This piece joins a robot's column to the reducer that turns the whole arm. Heights are from the column's top face, radii from the turning axis.

- Column: eight-sided, 140 mm across; bore 120 H7, 20 deep; eight M5 threads on a 134 mm circle, near the corners; a 4 mm dowel 65 mm to the front.
- Reducer, from above: ring 110 mm across and 22 high, seated at height 0, with twelve M4 screws on a 102 mm circle; below it a spigot 60 mm across and 6 long, and a turning 50 mm hub.
- A motor carrier hangs below on four M5 studs at ±38, ±24 mm.
- The shoulder sweeps overhead. Beyond radius 65, height plus radius must stay under 85 mm.
- A 4 mm setting pin enters from above, 60 mm to the rear.
- Load: 204 N m of torque and 250 N m of overturning.
- 600 a year.

The reducer needs a true seat, concentric with the column, so I mill the plate from 6061-T6 and paint its outside. A 119.9 mm pilot reaches 12 mm into the column, and a 110 H7 bore takes the ring. Between them lies a 12 mm floor, thick enough for the reducer's M4 threads and the carrier's M5 threads. A 62 mm hole lets the spigot and hub through.

Eight M5 screws sit in the corners, where there is most metal outside the ring. Overturning loads the worst of them with 4 × 250 / (8 × 0.134) = 930 N, which is light for an M5.

The shoulder's sweep shapes the top. The plate is 16 mm high, but a 9 mm bevel starts 7 mm up. At the rounded corners, height plus radius then comes to about 82 mm. The screw seats are at 6 mm, just below the bevel, so each head keeps a full seat.

CAD program (build123d, mm):

```python
"""J1 plate, in the frame of the robot's base: the column's top face is z = 249, +z is up and +y the rear. The reducer's own z points down here."""

import math
from dataclasses import dataclass, replace
from build123d import *

@dataclass(frozen=True)
class Holes:
    """Equal holes. They start at the points and run against up."""
    at: list
    up: tuple
    d: float
    depth: float
    kind: str = "plain"  # or "tap" or "ream"
    through: bool = False
    sink: tuple = ()  # counterbore or spot face above the points: diameter, height

    @property
    def pitch(self):
        return PITCH[self.d]

    @property
    def drill(self):
        return {"plain": self.d, "ream": self.d - 0.15}.get(self.kind) or round(self.d - self.pitch, 2)

    @property
    def reach(self):
        """Depth to which the last tool cuts its full size."""
        return self.depth + self.through * (2 * self.pitch + 0.1 if self.kind == "tap" else STOCK)

    @property
    def drilled(self):
        """Depth of the drill's full diameter."""
        return self.reach + (2 * self.pitch if self.kind == "tap" else 1 if self.kind == "ream" else 0)

    @property
    def point(self):
        """Height of the drill's 118 degree point; large drills are flat."""
        return drafted(self.drill / 2, 31) if self.drill <= 25 else 0

    def places(self, above=0):
        return [plane(Vector(p) + Vector(self.up) * above, self.up).location for p in self.at]


@dataclass(frozen=True)
class Seat:
    """Bores on one axis, as (diameter, depth) or (diameter, depth, H7). behind: diameter of the spot face at the far end."""
    at: tuple
    up: tuple
    steps: list
    behind: float = 0
    sealed: bool = False  # an O-ring is pushed in from the far end


@dataclass(frozen=True)
class Motor:
    """200 V AC servo motor with a holding brake and an absolute encoder. Its flange face is z = 0, the shaft points to +z."""
    watts: int
    length: float
    grams: int
    shaft: float
    key: float
    rotor_length: float
    frame: float = 60
    flange: float = 6
    pilot: tuple = (50, 3)
    shaft_length: float = 30
    circle: float = 70
    holes: int = 4
    rotor_d: float = 30
    brake_length: float = 29
    encoder_length: float = 18
    plug: tuple = (9, 16, 14)
    holding: float = 1.5

    @property
    def screws(self):
        return circle(self.circle, self.holes, self.holes / 8)


@dataclass(frozen=True)
class Reducer:
    """Hat-type strain wave unit with a crossed roller bearing. The hat's face is z = 0, the circular spline (hub) points to -z."""
    size: int
    ratio: int
    grams: int
    ring_d: float
    ring_width: float
    ring_circle: float
    hub_d: float
    hub_circle: float
    length: float
    cup_d: float
    roller: float
    boss: tuple  # spigot on the hat's face: diameter, height
    screw: int = 3
    count: int = 8
    ring_start: float = 0.5  # first hole, in pitches
    hub_start: float = 0.5
    hat: float = 3
    hollow: tuple = ()  # hollow input shaft: bore, outside, length beyond the hat's face
    motor: Motor = None  # or a keyed bore for this motor
    collar: tuple = ()  # flange on the hub: diameter, thickness

    @property
    def input_d(self):
        return self.hollow[1] if self.hollow else self.motor.shaft + 11

    @property
    def cover(self):
        """Thickness of the input bearing's cover, inside the hub."""
        return 4 if self.hollow else 1.5


X = (1, 0, 0)
Y = (0, 1, 0)
Z = (0, 0, 1)
ZN = (0, 0, -1)


def plane(at, up):
    """A plane that faces up, with its x along the link's x where it can be."""
    return Plane(at, x_dir=Y if abs(Vector(up).X) > 0.999 else Vector(X) - Vector(up) * Vector(up).X, z_dir=up)


def polar(r, degrees):
    return r * math.cos(math.radians(degrees)), r * math.sin(math.radians(degrees))


def circle(d, count, start=0.5):
    return [polar(d / 2, (k + start) * 360 / count) for k in range(count)]


def both(points):
    """The points and their mirror images in the first coordinate."""
    return [*points, *((-a, b) for a, b in reversed(points) if a)]


def four(a, b):
    return [(a, -b), (a, b), (-a, b), (-a, -b)]


def on_z(z, points):
    return [(x, y, z) for x, y in points]


PITCH = {3: 0.5, 4: 0.7, 5: 0.8, 6: 1, 8: 1.25, 10: 1.5}
CLEAR = {3: 3.4, 4: 4.5, 5: 5.5, 6: 6.6}
SINK = {3: 6.5, 4: 8, 5: 9.5}
H7 = "H7"
LEAD_IN = 0.5
STOCK = 2
DRAFT = 1
BACK_FACE = 6
DOWEL, DOWEL_SET = (4, 10), (6, 4.5)  # a clocking pin, and the depths of its two holes
ZERO_D, ZERO_DEPTH = 4, 6
R1 = Reducer(25, 100, 2100, 110, 22, 102, 90, 77, 38, 62, 2.8, (60, 6), screw=4, count=12, hollow=(29, 38, 20))
COLUMN = 140
COLUMN_FACE = 60
COLUMN_TOP = 249
J1_PILOT = 120
J1_PILOT_PLAY = 0.1
TOP_SCREWS = circle(134, 8)
TOP_DOWEL = Holes([(0, -65, COLUMN_TOP)], Z, DOWEL[0], DOWEL_SET[0], "ream")
J1_PLATE_BAND, J1_PLATE_HEIGHT, J1_PLATE_FLOOR, J1_PLATE_GRIP = 7, 16, 12, 6
J1_PLATE_SEAT = Seat((0, 0, COLUMN_TOP + J1_PLATE_HEIGHT), Z, [(R1.ring_d, J1_PLATE_HEIGHT, H7), (R1.boss[0] + 2, J1_PLATE_HEIGHT + J1_PLATE_FLOOR)])
J1_PLATE_HOLES = Holes(on_z(COLUMN_TOP + J1_PLATE_GRIP, TOP_SCREWS), Z, CLEAR[5], J1_PLATE_GRIP, through=True, sink=(SINK[5], J1_PLATE_HEIGHT - J1_PLATE_GRIP))
J1_RING_HOLES = Holes(on_z(COLUMN_TOP, circle(R1.ring_circle, R1.count)), Z, 4, J1_PLATE_FLOOR, "tap", True)
J1_PLATE_DOWEL = replace(TOP_DOWEL, up=ZN, depth=DOWEL_SET[1])
J1_ZERO_HOLE = Holes([(0, 60, COLUMN_TOP + J1_PLATE_HEIGHT)], Z, ZERO_D, ZERO_DEPTH, "ream")
POSTS = four(38, 24)
POST_HOLES = Holes(on_z(COLUMN_TOP - J1_PLATE_FLOOR, POSTS), ZN, 5, J1_PLATE_FLOOR, "tap", True)
O_RING_LEAD_IN = (2.4, 14)


def outline(points, radius=0, frame=Plane.XY, inset=0):
    """A polygon with round corners. A third number on a point is its own radius."""
    if sum(a[0] * b[1] - a[1] * b[0] for a, b in zip(points, [*points[1:], points[0]])) < 0:
        points = points[::-1]
    with BuildSketch(frame) as sketch:
        Polygon(*[p[:2] for p in points], align=None)
        for a, b, *own in points:
            if r := own[0] if own else radius:
                fillet(sketch.vertices().sort_by_distance((a, b, 0))[0], r)
        if inset:
            offset(amount=-inset)
    return sketch.sketch


def turned(profile, frame=Plane.XY):
    """A solid of revolution through (r, z), about the frame's z."""
    with BuildPart() as body:
        revolve(outline(profile, 0, Plane.XZ), Axis.Z)
    return body.part.moved(frame.location)


def drafted(height, degrees=DRAFT):
    return height * math.tan(math.radians(degrees))


def drill(*patterns):
    """Cuts the holes into the part that is being built."""
    tools = []
    for h in patterns:
        top, r, core = h.sink[1] + 1 if h.sink else 1, h.d / 2, h.drill / 2
        profile = [(0, top), *([(h.sink[0] / 2, top), (h.sink[0] / 2, 0), (r, 0)] if h.sink else [(r, top)])]
        profile += {"plain": [], "ream": [(r, -h.drilled)], "tap": [(r, -h.reach), (core, -h.reach)]}[h.kind] + [(core, -h.drilled), (0, -h.drilled - h.point)]
        tool = turned(profile)
        tools += [tool.moved(place) for place in h.places()]
    add(tools, mode=Mode.SUBTRACT)


def bore(*seats):
    """Cuts the seats into the part that is being built; each fit has a lead-in."""
    for seat in seats:
        profile, top = [(0, STOCK)], 0
        for d, depth, *fit in seat.steps:
            r = d / 2 + LEAD_IN * bool(fit)
            profile += [(r, STOCK)] * (not top) + [(r, -top)] * bool(top or fit) + [(d / 2, -top - LEAD_IN)] * bool(fit) + [(d / 2, -depth)]
            top = depth
        if seat.sealed:
            profile[-1:] = [(d / 2, O_RING_LEAD_IN[0] - top), (d / 2 + drafted(*O_RING_LEAD_IN), -top)]
        if seat.behind:
            profile += [(seat.behind / 2, -top), (seat.behind / 2, -top - BACK_FACE)]
        add(turned([*profile, (0, profile[-1][1])], plane(seat.at, seat.up)), mode=Mode.SUBTRACT)


def octagon(across, ridge=0):
    """The column's section. ridge lifts the front and rear faces at the parting line for draft"""
    a, b = across / 2, COLUMN_FACE / 2 * across / COLUMN
    corners = both([(b, -a), (a, -b), (a, b), (b, a)])
    return [(0, -a - ridge, 0), *corners[:4], (0, a + ridge, 0), *corners[4:]] if ridge else corners


def j1_plate_outline():
    return outline(octagon(COLUMN), J1_PLATE_HEIGHT - J1_PLATE_BAND + 1, Plane.XY.offset(COLUMN_TOP))


with BuildPart() as plate:
    extrude(j1_plate_outline(), J1_PLATE_HEIGHT)
    chamfer(plate.edges().group_by(Axis.Z)[-1], J1_PLATE_HEIGHT - J1_PLATE_BAND)
    r = (J1_PILOT - J1_PILOT_PLAY) / 2
    add(turned([(0, 0), (r, 0), (r, LEAD_IN - J1_PLATE_FLOOR), (r - LEAD_IN, -J1_PLATE_FLOOR), (0, -J1_PLATE_FLOOR)], Plane.XY.offset(COLUMN_TOP)))
    bore(J1_PLATE_SEAT)
    drill(J1_PLATE_HOLES, J1_RING_HOLES, POST_HOLES, J1_PLATE_DOWEL, J1_ZERO_HOLE)

result = plate.part
```
